- Job: closes the back of a robot's tall body, which leans back 5 degrees; sound, warm air and an emergency stop pass through it.
- Datum: the body's axis; y is distance behind it, heights run along it.
- Front shell: meets it on the flanks at y 0, where the body is 318 mm wide.
- Lower seam: height 440 on the axis, rising rearward at 29 degrees. A head cap meets it from 1,046 up.
- Frame: M4 threads in plates whose rear faces lie at y 55, at x ±112, heights 561 and 1,020.
- Speakers: 88 mm square, fronts at y 183, centred at x ±47, height 815, each with a foam ring squeezed to 4 mm.
- Fan: 60 mm square, rear face at y 102, centred at 610.
- Stop button: 22 mm body with a 3 mm peg 14.5 mm behind its centre; pressed downward at y 151, height 929; needs 42 mm below its seat.
- Wiped daily.
- 500 a year.

The speakers reach 183 mm back, far behind a body that is 118 mm deep there. The shell therefore carries a pack that stands out to 190 mm. Its 3 mm wall squeezes the speakers' foam rings to 4 mm, and its top gives the stop button a seat that falls rearward by about 7 degrees: 2.4 from the pack's own slope and 5 from the body's lean.

Injection moulding makes skin, pack and screw wells together, in painted ABS. Four wells, above and below the pack, reach in to the frame plates and sink the M4 screws. Wells, speaker slots and fan slots all lie along the rearward pull.

Each speaker has eight slots of 64 x 3.5 mm. The fan has six of 64 x 4 mm, in the wall below the pack. The stop button's holes, 22.5 and 3.2 mm, point down across the pull, so they are drilled after moulding; the small one takes the peg and keeps the switch from turning. A shallow hollow runs down each flank beside the pack.

CAD program (FreeCAD, mm):

```python
"""Rear shell."""

import math
import FreeCAD as App
import Part
from FreeCAD import Vector

SIDES = (1, -1)  # the robot's left, then its right
WALL = 3
SEAM = 0.6
DRAFT = 1.5
CLEAR = {3: 3.4, 4: 4.5, 5: 5.5, 6: 6.6}  # ISO 273 clearance holes
COLUMN_HALF, COLUMN_DEEP, COLUMN_FULL = 159, 118, (3, 3)  # the shells part on the flanks
HEAD_Z, HEAD_H, APEX_Y = 1035, 154, -86
WAIST_Z = 440
WAIST_SLOPE = 29
CROWN_REAR = [(0, 1046), (-8, 1072), (-24, 1098), (-42, 1128), (-57, 1158), (-64, 1200)]
PACK = [(55, 144, 640, 933), (176, 138, 715, 928), (186, 134, 724, 924), (190, 126, 734, 916)]  # depth, half width, bottom, top
PACK_Y = PACK[-1][0]
PACK_FALL = (PACK[0][3] - PACK[1][3]) / (PACK[1][0] - PACK[0][0])
SCOOP_AT, SCOOP_TURN, SCOOP_Z, SCOOP_RAMP, SCOOP_BLEND = (158, 18), 18, (820, 940), 12, 60  # where a hollow starts on each flank, how it turns in toward the pack, its heights, and how its ends run out
BUTTON_Y = 151  # the stop button stands on the pack and is pressed down, inside the wheelbase
STOP_HOLE, STOP_PEG = 22.5, (3.2, 14.5)  # IEC 60947-5-1 panel hole, and one for the stop switch's peg
UPRIGHT_Y = 70
TUBE = 30
SHELF_Z = (526, 985)
BOSS_X = 112
WELL_RISE = 35
TUBE_FRONT = UPRIGHT_Y - TUBE / 2
FAN_Z = 610
SPEAKER_X = 47
SPEAKER_Z = 815


def sin(angle):
    return math.sin(math.radians(angle))


def cos(angle):
    return math.cos(math.radians(angle))


def tan(angle):
    return math.tan(math.radians(angle))


SHELL_WELLS = [(s * BOSS_X, z + WELL_RISE) for z in SHELF_Z for s in SIDES]


def brick(x, y, z):
    """A box between two values on each axis."""
    return Part.makeBox(x[1] - x[0], y[1] - y[0], z[1] - z[0], Vector(x[0], y[0], z[0]))


def rod(start, end, d, d_end=None):
    """A cylinder or cone from one point to another."""
    start = Vector(*start)
    way = Vector(*end) - start
    if d_end:
        return Part.makeCone(d / 2, d_end / 2, way.Length, start, way)
    return Part.makeCylinder(d / 2, way.Length, start, way)


def rounded_wire(y, width, height, radius, at=(0, 0)):
    """An upright rounded rectangle at depth y."""
    arcs = []
    for k, (i, j) in enumerate([(1, 1), (-1, 1), (-1, -1), (1, -1)]):
        x = at[0] + i * (width / 2 - radius)
        z = at[1] + j * (height / 2 - radius)
        arcs.append([Vector(x + radius * cos(a), y, z + radius * sin(a)) for a in (90 * k, 90 * k + 45, 90 * k + 90)])
    edges = []
    for arc, following in zip(arcs, arcs[1:] + arcs[:1]):
        edges.append(Part.Arc(*arc).toShape())
        edges.append(Part.LineSegment(arc[-1], following[0]).toShape())
    return Part.Wire(edges)


def slot(x, z, width, height, y, depth):
    """A level slot with round ends, from depth y toward the front."""
    r = height / 2
    c = width / 2 - r
    a, b = Vector(x - c, y, z + r), Vector(x + c, y, z + r)
    d, e = Vector(x + c, y, z - r), Vector(x - c, y, z - r)
    wire = Part.Wire([
        Part.LineSegment(a, b).toShape(),
        Part.Arc(b, Vector(x + width / 2, y, z), d).toShape(),
        Part.LineSegment(d, e).toShape(),
        Part.Arc(e, Vector(x - width / 2, y, z), a).toShape(),
    ])
    return Part.Face(wire).extrude(Vector(0, -depth, 0))


def clamped_spline(points, start, end):
    """The cubic spline through points at even parameters, with the full end tangents given."""
    n = len(points) - 1
    rows = [(1 / 4, 7 / 12, 1 / 6)] + [(1 / 6, 2 / 3, 1 / 6)] * (n - 3) + [(1 / 6, 7 / 12, 1 / 4)]
    poles = [points[0], points[0] + start * (1 / 3), *points[1:-1], points[-1] - end * (1 / 3), points[-1]]
    above = [0.0]
    for k, (a, b, c) in enumerate(rows, 2):
        pivot = b - a * above[-1]
        poles[k] = (poles[k] - poles[k - 1] * a) * (1 / pivot)
        above.append(c / pivot)
    for k in range(n, 1, -1):
        poles[k] = poles[k] - poles[k + 1] * above[k - 1]
    curve = Part.BSplineCurve()
    curve.buildFromPolesMultsKnots(poles, [4] + [1] * (n - 1) + [4], [float(k) for k in range(n + 1)], False, 3)
    return curve.toShape()


def bow(z, half, mid, tip, n, draft, count=16):
    """Half a level section, from side to side over its tip. n: 2 an ellipse, 3 full."""
    deep = tip - mid
    lean = tan(draft) * abs(deep)
    turns = [k * math.pi / 400 for k in range(401)]
    rise = [math.sin(a) ** (2 / n) if 0 < k < 400 else 0 for k, a in enumerate(turns)]
    fine = [Vector((half - lean * r) * math.copysign(abs(math.cos(a)) ** (2 / n), math.cos(a)), mid + deep * r, z) for a, r in zip(turns, rise)]
    run = [0.0]
    for a, b in zip(fine, fine[1:]):
        run.append(run[-1] + (b - a).Length)
    points = [fine[0]]
    i = 0
    for k in range(1, count):
        s = run[-1] * k / count
        while run[i + 1] <= s:
            i += 1
        points.append(fine[i] + (fine[i + 1] - fine[i]) * ((s - run[i]) / (run[i + 1] - run[i])))
    points.append(fine[-1])
    ways = []
    for side in SIDES:
        way = Vector(-lean, side * deep, 0)
        ways.append(way * (run[-1] / count / way.Length))
    return clamped_spline(points, *ways)


def section(z, half, front, mid, rear, full, draft=0.0):
    return Part.Wire([bow(z, half, mid, tip, n, draft) for tip, n in zip((front, rear), full)])


def column_section(z, t):
    return section(z, COLUMN_HALF - t, t - COLUMN_DEEP, 0, COLUMN_DEEP - t, COLUMN_FULL, DRAFT)


def trunk(t):
    return Part.Face(column_section(HEAD_Z, t)).extrude(Vector(0, 0, 340 - HEAD_Z))


def column(t):
    """The trunk and its head, which stays full in front and falls away to the rear."""
    rows = [(sin(a), cos(a)) for a in range(0, 85, 7)]
    head = [
        section(HEAD_Z + (HEAD_H - t) * s, (COLUMN_HALF - t) * c**0.62, APEX_Y - (COLUMN_DEEP + APEX_Y - t) * c**0.35, APEX_Y * s**1.35, APEX_Y + (COLUMN_DEEP - APEX_Y - t) * c**1.15, COLUMN_FULL, DRAFT)
        for s, c in rows
    ]
    return trunk(t).fuse(Part.makeLoft(head, True, False, False, 8))


def seam_zone(curve, side, gap):
    """All that lies ahead of (side -1) or behind the seam that runs up the column's flank and along one edge of the crown."""
    points = [Vector(-300, y + side * gap, z + side * gap * (0 < k < 5)) for k, (y, z) in enumerate(curve)]
    seam = Part.BSplineCurve()
    seam.interpolate(points)
    border = Part.makePolygon([
        points[-1],
        Vector(-300, points[-1].y, 1300),
        Vector(-300, side * 400, 1300),
        Vector(-300, side * 400, 200),
        Vector(-300, points[0].y, 200),
        points[0],
    ])
    return Part.Face(Part.Wire([seam.toShape()] + border.Edges)).extrude(Vector(600, 0, 0))


def below_waist(gap):
    block = brick((-400, 400), (-600, 600), (-500, 0))
    block.rotate(Vector(0, 0, 0), Vector(1, 0, 0), WAIST_SLOPE)
    block.translate(Vector(0, 0, WAIST_Z + gap))
    return block


def well(x, z, floor, mouth, t):
    """A screw well along y, whose underside seats at floor."""
    return rod((x, floor + WALL - t, z), (x, mouth, z), 10 + 1.4 * t, 10 + 1.4 * t + 2 * (mouth - floor) * tan(1))


def scoop(side, t):
    """The shallow hollow in one flank, beside the pack."""
    (low, high), out = SCOOP_Z, 12
    profile = [(0, low), (out, low - out / tan(SCOOP_RAMP)), (out, high + out / tan(SCOOP_RAMP)), (0, high), (0, low)]
    wire = Part.makePolygon([Vector(x, -COLUMN_DEEP, z) for x, z in profile])
    hollow = Part.Face(wire).extrude(Vector(0, 2 * COLUMN_DEEP, 0))
    hollow = hollow.makeFillet(SCOOP_BLEND, [e for e in hollow.Edges if e.CenterOfMass.x < 1 and e.BoundBox.YLength > 1])
    hollow.translate(Vector(-t, 0, 0))
    hollow.rotate(Vector(0, 0, 0), Vector(0, 0, 1), 90 - side * (90 - SCOOP_TURN))
    hollow.translate(Vector(side * SCOOP_AT[0], SCOOP_AT[1], 0))
    return hollow


def rear_skin(t):
    """The column with its back pack, the hollows beside it and four screw wells."""
    rows = [(y - t * (k / 3) ** 2, half - t, low + 1.2 * t, high - t) for k, (y, half, low, high) in enumerate(PACK)]
    pack = Part.makeLoft([rounded_wire(y, 2 * half, high - low, half - 112, (0, (low + high) / 2)) for y, half, low, high in rows], True, True)
    return column(t).cut([scoop(s, t) for s in SIDES]).fuse(pack).cut([well(x, z, TUBE_FRONT, 130, t) for x, z in SHELL_WELLS])


def rear_shell():
    body = rear_skin(0).common(seam_zone(CROWN_REAR, 1, SEAM / 2))
    body = body.cut(below_waist(SEAM / 2))
    body = body.cut([rod((x, TUBE_FRONT - 5, z), (x, TUBE_FRONT + 5, z), CLEAR[4]) for x, z in SHELL_WELLS])
    # speaker grilles
    body = body.cut([slot(s * SPEAKER_X, SPEAKER_Z + 9 * (k - 3.5), 64, 3.5, PACK_Y + 1, 8) for s in SIDES for k in range(8)])
    # the fan's vent
    body = body.cut([slot(0, FAN_Z + 9 * (k - 2.5), 64, 4, COLUMN_DEEP + 1, 9) for k in range(6)])
    return body.cut(rear_skin(WALL))


BUTTON_HOLES = [(0, STOP_HOLE), (STOP_PEG[1], STOP_PEG[0])]

part = rear_shell()

# a button's seat on top of the pack
seat = Vector(0, BUTTON_Y, PACK[0][3] - PACK_FALL * (BUTTON_Y - PACK[0][0]))
tilt = App.Rotation(Vector(1, 0, 0), -math.degrees(math.atan(PACK_FALL)))
for spot, d in BUTTON_HOLES:
    start = seat + tilt.multVec(Vector(0, spot, -5))
    end = seat + tilt.multVec(Vector(0, spot, 5))
    part = part.cut(rod(start, end, d))

result = part.removeSplitter()
Part.show(result)
```
